A 40 mm servo motor, with a Ø30 spigot and two M4 screws on Ø46, turns a robot's forearm by a short belt and must be held at x = −6, y = −48.2 mm from the roll axis, adjustable 1.2 mm up and down; the belt's working pull reaches 100 N, and 300 mounts a year are needed. From the same axis, lugs with M3 threads stand at (18.5, −66), (18.5, 25.6), (−25, 14) and (−26, −22), a tensioning screw pushes down at x = 0, and a cable post with an M4 stud belongs at (0, 24). Screw heads on the turning pulley sweep Ø31 round the axis in the mount's own plane, and on its way in from behind the mount must pass a gear housing that fills everything right of x = 19 between y = −60 and 20, with screw heads that stand out to x = 15.5 between y = −40 and 0. The cast room round the mount ends above and below in half rounds of 36 mm radius about (0, 3) and (0, −43); a bearing wall fills it left of x = −32.5, and screw bosses at its mouth leave a way in from y = −71.2 to 31.2.

A flat 5 mm plate of 5052 aluminium does this: it also draws heat from the motor, and takes the M4 threads directly. It is laser cut, then tapped.

The obstacles give the outline. Between the two right-hand lugs the plate stays left of x = 15, and only two ears, above and below the gear housing, reach out to x = 23.6. Round the axis it is cut away in a hollow of 17 mm radius, open to the right, so the pulley's screw heads turn free even with the plate moved to either end of its travel. The result is a C.

The four lug holes are slots 3.6 mm wide that let the plate slide 1.2 mm each way. The top edge is straight where the tensioning screw bears on it, so the screw sets the belt first and the four M3 screws then lock the plate.

The lower left corner has a radius of 7 mm. With 5 mm the plate would miss the last 0.3 mm of its way down: after 0.9 mm that corner would meet the cast wall. The larger radius leaves 0.6 mm to the wall at the end of the travel and 1.7 mm of metal beside the motor screw's thread.

The model, in build123d:

```python
"""J4 motor plate."""

import functools
import math
from types import SimpleNamespace as Sizes
from build123d import *

LEAD = 0.5  # lead-in of a bore
PORT_M = 10
J4_LUGS = [(18.5, -66), (18.5, 25.6), (-25, 14), (-26, -22)]
FRAME_40 = Sizes(side=40, flange=5, pilot=30, pilot_h=2.5, pcd=46, m=4, holes=(45, 225), relief=8, shaft=8, reach=25, key=3, cap=18, plug=9, plug_w=6, plate=5)
HTD_3M = Sizes(pitch=3, teeth=40, width=6, land=0.38, back=0.8, tooth=1.7, depth=1.28, root=0.9, crest=0.3, flange=42, boss=12.5, frame=FRAME_40, set_m=3, set_l=6, set_way=1)
PINION_3M = Sizes(pitch=3, teeth=20, width=6, land=0.38, back=0.8, tooth=1.7, depth=1.28, root=0.9, crest=0.3, flange=24, boss=12.5, frame=FRAME_40, set_m=3, set_l=3, set_way=-1)
J4_BELT = 189
J4_MOTOR_X = -6
SLOT_PLAY = 1.2
TIE_POST_AT = (0, 24)
THREAD_PITCH = {3: 0.5, 4: 0.7, 5: 0.8, 6: 1.0, PORT_M: 1.0}
SLOT_W = {3: 3.6, 4: 4.5}
DRILL_POINT = math.tan(math.radians(20)) / 2


def polar(radius, angle, centre=(0, 0)):
    return centre[0] + radius * math.cos(math.radians(angle)), centre[1] + radius * math.sin(math.radians(angle))


def level(z, at=(0, 0), out=1):
    return Plane((*at, z), x_dir=(1, 0, 0), z_dir=(0, 0, out)).location


def spots(place, points, lift=0):
    return [place * Pos(u, v, lift) for u, v in points]


def pitch_radius(belt):
    return belt.teeth * belt.pitch / math.tau


def span(belt, length, driver=None):
    """Distance between the gear's pulley and the motor's, which is the same unless it is named."""
    big, small = pitch_radius(belt), pitch_radius(driver or belt)
    free = length - math.pi * (big + small)
    return (free + math.sqrt(free ** 2 - 8 * (big - small) ** 2)) / 4


J4_BELT_ANGLE = -math.degrees(math.acos(J4_MOTOR_X / span(HTD_3M, J4_BELT, PINION_3M)))
J4_MOTOR_AT = polar(span(HTD_3M, J4_BELT, PINION_3M), J4_BELT_ANGLE)  # from the J4 axis
J4_PLATE_TOP = J4_LUGS[1][1] + 5


def outline(circles, inset=0.0):
    """The face that a string wraps anticlockwise round the circles (u, v, radius); a negative radius is a hollow."""
    rounds = [(Vector(u, v), r - inset) for u, v, r in circles]
    if len(rounds) == 1:
        return Face(Wire.make_circle(rounds[0][1], Plane(rounds[0][0])))
    runs, edges = [], []
    for (a, ra), (b, rb) in zip(rounds, rounds[1:] + rounds[:1]):
        turn = math.atan2((b - a).Y, (b - a).X) - math.acos(max(-1, min(1, round((ra - rb) / (b - a).length, 9))))
        normal = Vector(math.cos(turn), math.sin(turn))
        runs.append((turn, a + normal * ra, b + normal * rb))
    for (centre, r), (t0, _, first), (t1, last, onward) in zip(rounds, runs[-1:] + runs[:-1], runs):
        mid = t0 + ((t1 - t0) % math.tau if r > 0 else -((t0 - t1) % math.tau)) / 2
        edges.append(Edge.make_three_point_arc(first, centre + Vector(math.cos(mid), math.sin(mid)) * r, last))
        if (onward - last).length > 0.01:
            edges.append(Edge.make_line(last, onward))
    return Face(Wire(edges))


def corners(points):
    """The circles that round the corners (u, v, radius) of an anticlockwise polygon."""
    circles = []
    for a, b, c in zip(points[-1:] + points[:-1], points, points[1:] + points[:1]):
        p, q = (Vector(b[0] - a[0], b[1] - a[1]).normalized(), Vector(c[0] - b[0], c[1] - b[1]).normalized())
        centre = Vector(b[0], b[1]) + Vector(-p.Y - q.Y, p.X + q.X) * (b[2] / (1 + p.dot(q)))
        circles.append((centre.X, centre.Y, b[2]))
    return circles


def spun(profile, place=Location()):
    """The solid of the closed profile (radius, z) about the place's z axis."""
    return place * Solid.revolve(Face(Wire.make_polygon([(r, 0, z) for r, z in profile])), 360, Axis.Z)


FEATURES = []  # what the last piece built asks of lathe and mill, in order


def feature(kind, name, **sizes):
    FEATURES.append(Sizes(kind=kind, name=name, **sizes))


def cut(tool, places):
    add([place * tool for place in places], mode=Mode.SUBTRACT)


def bored(name, places, d, depth, over=0.0, fit=False, in_line=False):
    """A round pocket from `over` above the place; a fit is H7, with a lead-in. One `in_line` is finished through the seat opposite."""
    feature("bore", name, places=places, d=d, depth=depth, over=over, fit=fit, in_line=in_line)
    lead = min(LEAD, depth / 2.5)
    mouth = [(d / 2, -lead), (d / 2 + lead, 0)] if fit else [(d / 2, over)]
    cut(spun([(0, -depth), (d / 2, -depth), *mouth, (0, mouth[-1][1])]), places)


def tapped(name, places, m, depth, blind=True):
    core, drill = m - THREAD_PITCH[m], depth + 2 * THREAD_PITCH[m]
    feature("thread", name, places=places, m=m, pitch=THREAD_PITCH[m], depth=depth, drill=drill, blind=blind)
    tip = [(0, -drill - core * DRILL_POINT), (core / 2, -drill), (core / 2, -depth)] if blind else [(0, -depth)]
    cut(spun([*tip, (m / 2, -depth), (m / 2, 0), (0, 0)]), places)


def plate(circles, thickness, holes=(), slots=(), slot_m=4, windows=()):
    """Cut by laser: the outline, holes (point, diameter), slots along y for tightening a belt, and windows."""
    with BuildSketch() as blank:
        add(outline(circles))
        for at, d in holes:
            with Locations(at):
                Circle(d / 2, mode=Mode.SUBTRACT)
        for at in slots:
            with Locations(at):
                SlotCenterToCenter(2 * SLOT_PLAY, SLOT_W[slot_m], rotation=90, mode=Mode.SUBTRACT)
        for window in windows:
            add(outline(window), mode=Mode.SUBTRACT)
    feature("blank", "outline", face=blank.sketch.face(), thickness=thickness)
    extrude(blank.sketch, amount=thickness)


def motor_plate(circles, frame, slots, slot_m, at=(0, 0), holes=(), carries=(), recess=0):
    """Aluminium, which leads off the motor's heat. `carries`: the M4 threads of what else is screwed to it; `recess`: the room of a pulley's flange."""
    with BuildPart() as mount:
        plate(circles, frame.plate, [(at, frame.pilot + 0.3), *holes], slots, slot_m)
        if recess:
            bored("pulley room", [level(frame.plate, at)], recess, 1.5)
        tapped("motor screws", spots(level(frame.plate), [polar(frame.pcd / 2, a, at) for a in frame.holes]), frame.m, frame.plate, blind=False)
        if carries:
            tapped("loom fixings", spots(level(frame.plate), carries), 4, frame.plate, blind=False)
    return mount.part


@functools.cache
def make_j4_motor_plate():
    """Open toward the J3 gear, which it passes on its way in; the jack screw bears on its top edge."""
    (x, y), ((u, low), (_, high), _, _), ear = J4_MOTOR_AT, J4_LUGS, 5.1
    # The first corner is round enough to clear the cast wall at the low end of the travel
    hook = [(x - 21, y - 20.5, 7), (u + ear, low - ear, 4.5), (u + ear, low + ear, 4.5), (x + 21, low + ear, -2), (x + 21, -18, 2), (-18, -18, -17), (-18, 17.5, -17),
            (u + ear, high - ear + 0.4, 4.5), (u + ear, J4_PLATE_TOP, 4.5), (-19, J4_PLATE_TOP, 8), (-30.5, 19, 6), (-30.5, -27, 4), (x - 21, -31, -4)]
    return motor_plate(corners(hook), FRAME_40, J4_LUGS, 3, J4_MOTOR_AT, carries=[TIE_POST_AT])


result = make_j4_motor_plate()
```
